Children lean and climb on the front and rear edges of an outdoor play counter, and this piece stiffens one such edge under the top, with up to 670 N at any place along it. It fits between legs 662 mm apart, face to face; from the middle of its upper face, their 5 mm screws arrive 48 mm down and 9 mm either side of the centreline, a cross rail butts on the inner face with end pilots 20 mm down and 9 mm each way along, one 4 mm plank screw comes down 8 mm outward of the centreline, and one board screw enters the outer face 24 mm down, both 18.5 mm deep. The legs are 42 mm wide and a 92 mm deep board covers the outside; the yearly need is 400.

With its screws 48 mm down, the rail has to be deeper than that. A 42 × 60 mm pine bar leaves about 10 mm of wood under the pilots and stays behind the 92 mm board.

That depth also makes a stiff edge. With 670 N in the middle, 670 × 662 / 4 / 25,200 gives about 4 MPa, and the sag is about 0.5 mm.

Four holes lie close together near the middle. Two 5.5 mm holes pass through from the outer face for the cross rail's screws, countersunk so that the board lies flat over the heads. Between them are the two 2.6 mm pilots, one from above and one from outside. The upper one stops 19 mm down, so it clears the other by almost 4 mm.

The ends have 3.3 mm pilots, 39 mm deep, because end grain needs a long screw. The bar is planed stock, sawn, jig-drilled and varnished.

The part in CadQuery (millimetres):

```python
"""Top long rail."""

import cadquery as cq

WIDTH = 770
BOARD_T = 12
BOARD_W = 92
BAR, BAR_R = 42, 3  # planed square for legs and rails
TOP_RAIL_H = 60  # deeper, so that its screws pass well below a leg's end
SEAM = 2  # room for each board to swell, half on each side
PITCH = BOARD_W + SEAM
INNER_D = 3 * PITCH
LEG_X, LEG_Y = WIDTH / 2 - BOARD_T - BAR / 2, (INNER_D - BAR) / 2
LONG_RAIL_L = 2 * LEG_X - BAR
PILOT_D = 2.6
PILOT_L = 19
RAIL_SCREW_D = 5
RAIL_CLEAR_D = 5.5
RAIL_PILOT_D = 3.3
RAIL_PILOT_L = 39
SINK = 0.5  # heads lie so far below the face
RAIL_SINK_D = 2 * (RAIL_SCREW_D + SINK)
ROW_DEPTH = 24  # the cladding's screws, from a rail's edge
MIDDLE_SCREW_Y = 128  # down into a long rail
BOTH = (-1, 1)
PAIR = 9
LONG_JOINT = [(s * PAIR, -20) for s in BOTH]
TOP_LONG_JOINT = [(s * PAIR, -48) for s in BOTH]
ORIGIN = (0, 0, 0)

rail = (
    cq.Workplane("XY")
    .box(LONG_RAIL_L, BAR, TOP_RAIL_H, centered=(True, True, False))
    .translate((0, 0, -TOP_RAIL_H))
    .edges("|X")
    .fillet(BAR_R)
)

# pilots in both ends
for end in ("<X", ">X"):
    rail = (
        rail.faces(end)
        .workplane(origin=ORIGIN)
        .pushPoints(TOP_LONG_JOINT)
        .hole(RAIL_PILOT_D, RAIL_PILOT_L)
    )

# pilots in the top and the outer face, which is at +Y
rail = (
    rail.faces(">Z")
    .workplane(origin=ORIGIN)
    .pushPoints([(0, MIDDLE_SCREW_Y - LEG_Y)])
    .hole(PILOT_D, PILOT_L)
)
rail = (
    rail.faces(">Y")
    .workplane(origin=ORIGIN)
    .pushPoints([(0, -ROW_DEPTH)])
    .hole(PILOT_D, PILOT_L)
)

# countersunk screw holes through from the outer face
result = (
    rail.faces(">Y")
    .workplane(origin=ORIGIN)
    .pushPoints(LONG_JOINT)
    .cskHole(RAIL_CLEAR_D, RAIL_SINK_D, 90)
)
```
